- Steers leakage oil in a motor: oil coming forward along the centre must enter the hollow output shaft, and not escape sideways past its end.
- Datum: the shaft's end face, z rearward. The face is flat from 30.5 to 38 mm across, but for a slot that reaches in to 17.4 mm from the axis, and turns at up to 240 rpm.
- Fixed seat behind it: 44 mm across, from z = 0.5 to a floor at z = 4.0, with a 33 mm hole in the floor.
- A link passes through the middle and swings out to 12.7 mm from the axis.
- Only a small pressure difference; mineral oil up to 80 °C.
- It has to stay in its seat during assembly, without other pieces.
- 8,000 a year.

The ring has to grip a 44 mm seat and touch a much smaller rotating face, so a cone is the natural section. Its wide end is 44.8 mm across and holds itself in the seat by 0.4 mm a side. From there it narrows to a lip between 31.6 and 34 mm, which lies wholly on the flat of the shaft's end and well clear of the swinging link.

It is 4.7 mm high in a 4.0 mm space. The 0.7 mm of squeeze bends the cone and keeps the lip pressed lightly on the shaft, also as it wears. A narrow lip, 1.2 mm wide, keeps the friction low.

NBR stands mineral oil at 80 °C. The ring is pressed and cured in a two-part mould that parts at the wide end, so no flash line crosses the lip's face. The core meets the other half at the lip's inner edge, and the thin flash there is trimmed off.

CAD program (OpenSCAD, mm):

```openscad
// Conical seal ring, drawn free. z runs rearward from the lip's face,
// which lies 0.7 in front of the shaft's end until it is squeezed.

$fn = 96;

HOUSING_L = 45;
BEARING_W = 19;
SPACER_W = 4;
Z_BEARING = 11;
NUT_W = 9;
TAB_T = 1.25;
Z_SPACER = Z_BEARING + BEARING_W;
Z_NUT = Z_SPACER + SPACER_W + BEARING_W;
Z_TAIL = Z_NUT + TAB_T + NUT_W + 0.25;
CONE_SEAT_D = 44;
CONE_SEAT_DEPTH = 22.5;
CONE_SQUEEZE = 0.7;  // of the conical ring, on the shaft's end
CONE_GRIP = 0.4;     // and a side in its seat
CONE_H = HOUSING_L + CONE_SEAT_DEPTH - Z_TAIL + CONE_SQUEEZE;
CONE_R = CONE_SEAT_D / 2 + CONE_GRIP;
CONE_SECTION = [[15.8, 0], [17, 0], [CONE_R, CONE_H - 1.5], [CONE_R, CONE_H], [19.5, CONE_H]];

module ring() {
    rotate_extrude()
        polygon(CONE_SECTION);
}

ring();
```
